This is the fixed half of a hand punch used overhead on steel sheet, so keep it light. Millimetres from the lever pivot; x runs back along the handle, y toward the lever.

- Pivot pin 5.96. The lever's fork, 7.4 inside, sweeps x=−26 to 20; its root must land at y=13.7 behind the pivot (shut) and y=14.5 ahead (open). A 17 roller swings beneath on radius 27.
- Punch axis y=−28. The die, 14.5 with a 10.028×9 shank, seats at x=−71; slugs leave forward. Two 10 diameter guide bushes fill x=−47 to −27. Sheet strips at −47 and reaches 24 past the axis.
- Grip pocket from x=40.5, centred on y=−1: 16.8×16, tapering to 15.1×14.3 (97 deep), swelling outward to 20.3×15.5 (112 deep); total 124.
- Loads: 1,440 N on the die, 1.6 kN at the pivot, 280 N at the grip's end. We need 6,000 a year.

The die load tries to open a C, so the metal goes round the throat: a band 18 mm thick and 16.5 mm deep above it. As a straight beam it sees about 70 MPa, but it bends tightly round the throat, which raises the stress at its inner face to about 96 MPa. Gravity die cast A356-T6 yields at 150 MPa or more, so it carries that and stays light. The throat is 29 mm deep, with 11.5 mm corner radii.

Behind the band a 7 mm web leaves the fork 0.2 mm a side. Its bearing stress at the pivot is 1,600 / (7 × 6) = 38 MPa.

One 10 mm bore, reamed through both bosses, lines up die and bushes. It opens to 13 mm at the nose for the slugs. Both throat faces are milled, as is the shut stop at y=13.7. The web's top dips over the pivot, so the fork lands well away from it.

The handle is a T-section that fills out inside the grip to an oval tang, 0.3 mm a side over the pocket, with a knob that holds the grip. Walls have 2° of draft.

The model, in CadQuery:

```python
"""Frame."""

import math
import cadquery as cq

DRAFT, EDGE_R, BLEND_R = 2, 1.5, 1.2  # the castings' walls, outside edges and inside corners
AXIS_Y = -28  # the line of punch and die
WEB, BAND = 3.5, 9  # half thicknesses
WEB_TOP, WEB_UNDER, FRAME_TOP = 14.5, -15, 21
NOSE_X, GUIDE_END_X, BOSS_R, BOSS_LIP = -90, -26, 9, 0.5
SEAT_X, STRIPPER_X, FACE_STOCK, FACE_CUTTER = -71, -47, 0.3, 8  # the two milled faces of the throat
THROAT_TOP, THROAT_R = 1, 11.5  # deep enough to reach across a 15/16 in ceiling grid
BAND_FRONT, BAND_REAR, BAND_TOP = -80.5, -38, 17.5
RAMP_X, RAMP_L = 20.5, 3.2  # behind the fork the web thickens toward the handle
CROSS_RIB_X, CROSS_RIB_W, CROSS_RIB_TOP, CROSS_RIB_LIP = 26, 8.5, 5.2, 0.3
OUTLET_D, OUTLET_DEPTH = 13, 8  # the slugs leave here
SEAT_D, PIN_HOLE = 10, 6  # reamed; one bore runs through both bosses and seats the die and the guide bushes
DIP_FRONT, DIP_REAR, DIP_Y, DIP_RAMP, STOP_Y = -16, 11.5, 13, 2.5, 13.7
HANDLE_H, HANDLE_W, FLANGE, BACK_R, STEM = 17, 16, 8.5, 6, 4.5  # STEM: half thickness of the T's web
FRAME_MOUTH, FRAME_HANDLE_Y = 40.5, -1  # where the grips begin
TANG_START, TANG_SHORT, TANG_RAMP, TANG_DRAFT, TEE_END = 1, 3, 30, 0.5, 10
GRIP_H, GRIP_W, GRIP_WALL = 20, 19, 1.6
STRETCH = 0.3  # a side, over the tang
FRAME_GRIP_END = [(98, -10, 10, 9.5), (103.5, -10, 11, 9.5), (108.5, -10, 13.5, 9.6), (113, -10, 15.5, 9.7), (117, -8.5, 15.2, 9.2),
                  (120.5, -5.7, 13.2, 7.8), (123, -2.8, 10.8, 5.7), (124.7, 0.5, 7.6, 2.9), (125.3, 3.1, 5.1, 0.8)]
DIE_D = 14.5


def tan(degrees):
    return math.tan(math.radians(degrees))


def bends(corners, inset=0, z=0):
    """Start, middle, end and radius of each corner's arc, drawn inward by inset at height z."""
    arcs = []
    for k, (x, y, *radius) in enumerate(corners):
        before, after = corners[k - 1], corners[(k + 1) % len(corners)]
        back = cq.Vector(before[0] - x, before[1] - y, 0).normalized()
        ahead = cq.Vector(after[0] - x, after[1] - y, 0).normalized()
        bisector, half = (back + ahead).normalized(), back.getAngle(ahead) / 2
        side = 1 if ahead.cross(back).z > 0 else -1  # -1 at an inside corner
        corner = cq.Vector(x, y, z) + bisector * (side * inset / math.sin(half))
        r = radius[0] - side * inset if radius else 0
        arcs.append((corner + back * (r / math.tan(half)), corner + bisector * (r / math.sin(half) - r),
                     corner + ahead * (r / math.tan(half)), r))
    return arcs


def rounded(corners, inset=0, z=0):
    """A polygon, anticlockwise, from corners (x, y) or (x, y, radius)."""
    arcs = bends(corners, inset, z)
    edges = []
    for k, (start, middle, end, r) in enumerate(arcs):
        edges.append(cq.Edge.makeLine(arcs[k - 1][2], start))
        if r:
            edges.append(cq.Edge.makeThreePointArc(start, middle, end))
    return cq.Wire.assembleEdges(edges)


def drafted(corners, height):
    """A plate on the mid-plane that narrows upward by the draft: flat walls, with cones at the rounded corners."""
    inset = height * tan(DRAFT)
    base, top = rounded(corners), rounded(corners, inset, height)
    low, high = bends(corners), bends(corners, inset, height)
    faces = [cq.Face.makeFromWires(base), cq.Face.makeFromWires(top)]
    for k in range(len(corners)):
        wall = [low[k - 1][2], low[k][0], high[k][0], high[k - 1][2]]
        faces.append(cq.Face.makeFromWires(cq.Wire.makePolygon(wall, close=True)))
    faces += [face for face in cq.Solid.makeLoft([base, top], True).Faces() if face.geomType() == "CONE"]
    return cq.Workplane(obj=cq.Solid.makeSolid(cq.Shell.makeShell(faces)))


def pad(corners, height, edge, belly):
    """A drafted plate on the mid-plane with a rounded top edge; belly rounds its side toward -y more fully."""
    belly_end = min(c[1] for c in corners) + belly + 1
    plate = drafted(corners, height).faces(">Z").edges("<Y").fillet(belly)
    return (
        plate.edges()
        .filter(lambda e: e.BoundingBox().zmin > 0.01)
        .filter(lambda e: e.BoundingBox().ylen > 0.01 or e.Center().y > belly_end)
        .fillet(edge)
    )


def foot(part, level, raised):
    """The inside corners where a raised piece stands on the face at that level."""
    return (
        part.edges()
        .filter(lambda e: abs(e.positionAt(0.5).z - level) < 0.01)
        .filter(lambda e: raised.val().distance(cq.Vertex.makeVertex(*e.positionAt(0.5).toTuple())) < 0.001)
    )


def egg_section(x, inner, outer, half):
    """An egg, fuller toward the handle's back."""
    upper = [(1, 0), (0.91, 0.55), (0.58, 0.91), (0.1, 1), (-0.45, 0.85), (-0.88, 0.5), (-1, 0)]
    ring = upper + [(u, -w) for u, w in upper[-2:0:-1]]
    points = [cq.Vector(x, (outer + inner + u * (outer - inner)) / 2, w * half) for u, w in ring]
    return cq.Wire.assembleEdges([cq.Edge.makeSpline(points, periodic=True, parameters=list(range(len(ring) + 1)))])


def grip_form(end, depth):
    """A grip's form at a depth under its outside, where it narrows toward the knob so that a core draws."""
    rows = [(end[0][0] * k / 12, -GRIP_H / 2, GRIP_H / 2, GRIP_W / 2) for k in range(12)] + end
    sections = []
    for x, inner, outer, half in rows:
        under = depth + x * tan(TANG_DRAFT)
        middle, size = (outer + inner) / 2, 1 - 2 * under / max(GRIP_H, outer - inner)
        sections.append(egg_section(x * (1 - depth / end[-1][0]), middle + size * (inner - middle), middle + size * (outer - middle), size * half))
    return cq.Workplane(obj=cq.Solid.makeLoft(sections))


def tang(end):
    """It fills the grip, and its knob keeps the grip on."""
    start, stop = TANG_START, end[-1][0] - TANG_SHORT
    ramp, slope = GRIP_W * tan(TANG_RAMP), GRIP_W * tan(DRAFT)
    length = (
        cq.Workplane("XZ")
        .polyline([(start, 0), (start + ramp, -GRIP_W), (stop - slope, -GRIP_W),
                   (stop, 0), (stop - slope, GRIP_W), (start + ramp, GRIP_W)])
        .close()
        .extrude(GRIP_H, both=True)
    )
    return grip_form(end, GRIP_WALL - STRETCH).intersect(length)


def frame_web():
    """The plate that runs from the nose to the tang; its edges end sunk in the band and in the handle's back."""
    inner, outer = FRAME_HANDLE_Y + HANDLE_H / 2, FRAME_HANDLE_Y - HANDLE_H / 2 + CROSS_RIB_LIP
    nose, heel, tail, sunk = NOSE_X + BOSS_LIP, GUIDE_END_X - BOSS_LIP, FRAME_MOUTH + TEE_END - 2, 4
    front, rear, instep = SEAT_X - sunk, STRIPPER_X + sunk, AXIS_Y + BOSS_R - sunk
    outline = [(nose, instep), (front, instep), (front, THROAT_TOP + sunk), (rear, THROAT_TOP + sunk), (rear, instep), (heel, instep),
               (heel, WEB_UNDER, 2.5), (4, WEB_UNDER, 20), (19, outer, 25),  # clears the roller
               (tail, outer), (tail, inner), (29, inner, 18), (18, WEB_TOP, 16),
               (DIP_REAR, WEB_TOP, 3), (DIP_REAR - DIP_RAMP, DIP_Y, 3), (DIP_FRONT + DIP_RAMP, DIP_Y, 3), (DIP_FRONT, WEB_TOP, 3),
               (-29, WEB_TOP, 12), (BAND_REAR, FRAME_TOP, 14), (nose, FRAME_TOP, 17)]
    profile = rounded([(NOSE_X, WEB), (RAMP_X, WEB, 10), (RAMP_X + RAMP_L, STEM, 3), (tail + 1, STEM), (tail + 1, BAND + 1), (NOSE_X, BAND + 1)])
    above = (
        cq.Workplane(obj=cq.Solid.extrudeLinear(profile, [], cq.Vector(0, 0, 4 * FRAME_TOP)))
        .translate((0, 0, -2 * FRAME_TOP))
        .rotate((0, 0, 0), (1, 0, 0), 90)
    )
    return (
        drafted(outline, BAND)
        .cut(above)
        .faces()
        .filter(lambda f: f.BoundingBox().zmin < 0.01)
        .edges()
        .filter(lambda e: e.positionAt(0.5).z > WEB - 0.01)
        .fillet(EDGE_R)
    )


def frame_casting():
    outer, tail = FRAME_HANDLE_Y - HANDLE_H / 2, FRAME_MOUTH + TEE_END
    sole, instep, rib_end = AXIS_Y - BOSS_R, AXIS_Y + BOSS_R, CROSS_RIB_X + CROSS_RIB_W
    front, rear = SEAT_X + FACE_STOCK, STRIPPER_X - FACE_STOCK
    band = pad([(NOSE_X, sole), (front, sole), (front, THROAT_TOP, THROAT_R), (rear, THROAT_TOP, THROAT_R), (rear, sole),
                (GUIDE_END_X, sole), (GUIDE_END_X, instep, 2), (BAND_REAR, instep, 3), (BAND_REAR, BAND_TOP, 13),
                (BAND_FRONT, BAND_TOP, 11), (BAND_FRONT, instep, 3), (NOSE_X, instep, 2)], BAND, edge=EDGE_R, belly=BAND)
    back = pad([(CROSS_RIB_X, outer), (tail, outer), (tail, outer + FLANGE), (rib_end, outer + FLANGE, 2),
                (rib_end, CROSS_RIB_TOP, 3.5), (CROSS_RIB_X, CROSS_RIB_TOP, 3.5)], HANDLE_W / 2, edge=1.8, belly=BACK_R)
    frame = frame_web()
    for raised, level in ((band, WEB), (back, STEM)):
        frame = foot(frame.union(raised), level, raised).fillet(BLEND_R)
    handle = tang(FRAME_GRIP_END).rotate((0, 0, 0), (1, 0, 0), 180).translate((FRAME_MOUTH, FRAME_HANDLE_Y, 0))
    return frame.union(frame.mirror("XY")).union(handle)


# flat faces for the die's shoulder and for stripping the sheet
throat = (
    cq.Workplane(origin=((SEAT_X + STRIPPER_X) / 2, AXIS_Y, 0))
    .box(STRIPPER_X - SEAT_X, DIE_D + FACE_CUTTER + 1, 2 * (BAND + 1))
    .edges("|Z")
    .fillet(FACE_CUTTER / 2)
)
# the shut stop
stop = cq.Workplane(origin=(0, STOP_Y, 0)).rect(CROSS_RIB_X, HANDLE_H, centered=False).extrude(BAND + 1, both=True)
pin_hole = cq.Workplane().circle(PIN_HOLE / 2).extrude(BAND + 1, both=True)
nose = cq.Workplane("YZ", origin=(NOSE_X, AXIS_Y, 0))
bore = nose.circle(SEAT_D / 2).extrude(GUIDE_END_X - NOSE_X + 1)
outlet = cq.Workplane("YZ", origin=(NOSE_X, AXIS_Y, 0)).circle(OUTLET_D / 2).extrude(OUTLET_DEPTH, both=True)

result = frame_casting().cut(throat).cut(stop).cut(pin_hole).cut(bore.union(outlet))
```
